Pistons hang by their heads in open seats of a pushbar, in a pipette that is autoclaved at 121 °C. On the way down, seal friction lifts each head with 1.5 N x 0.3 = 0.45 N, and a dry seal may drag more. Any lift is a volume error. We need a part that holds two heads down, 12,000 a year.

Measure from the middle between the two heads, on the pushbar's flat top:

- The heads are centred 9 mm to either side. Each ends in a pip 1.2 mm across, 0.3 mm above the flat.
- In the middle is a pilot hole for our 2.2 mm tapping screw, whose head is 4.2 mm across.
- Two nibs, 1.4 mm across, stand 5 mm to either side and 2.1 mm off the line of the heads. They can stop the part from turning.
- On the other side of that line stands a bush, 4.5 mm across, centred 3.75 mm off it and 4.5 mm along, in either direction.

One screw can hold two heads if the part is a leaf spring with two arms. The pips set the deflection: once the middle is screwed flat, each arm is bent up by 0.3 mm.

The leaf is stamped from 0.3 mm stainless 301, which is springy and withstands steam. From the screw head's edge to the pip's near edge is 6.3 mm, so each arm presses with 3 x 190,000 x 0.00585 x 0.3 / 6.3³ = 4 N, about nine times the drag. Where the arm meets the hub, the stress is 4 x 5.6 / 0.039 = 570 MPa, which hard-rolled 301 carries.

Nibs and bush set the arm's width. At 2.6 mm it clears the nibs by 0.1 mm and the bush by 0.2 mm. The same width at the screw would leave 0.05 mm beside the 2.5 mm hole, so the hub widens to 5 mm.

The leaf is 21 mm long, and its ends reach 0.9 mm past the pips. It is symmetrical, so it fits either way round.

The model, in build123d:

```python
"""Piston clip. A two-armed leaf that presses two piston heads into their seats"""

from build123d import *

CLEAR = 2.5
CLIP_LONG, CLIP_ARM, CLIP_HUB, CLIP_THICK, CLIP_CORNER = 21, 2.6, 5, 0.3, 0.5
CUT = Mode.SUBTRACT


def clip_outline():
    quarter = [(CLIP_LONG / 2, CLIP_ARM / 2), (2.8, CLIP_ARM / 2), (1.4, CLIP_HUB / 2)]
    half = quarter + [(-x, y) for x, y in quarter[::-1]]
    return half + [(-x, -y) for x, y in half]


with BuildPart() as clip:
    with BuildSketch() as blank:
        Polygon(*clip_outline(), align=None)
        fillet(blank.vertices(), CLIP_CORNER)
        Circle(CLEAR / 2, mode=CUT)
    extrude(amount=CLIP_THICK)

result = clip.part
```
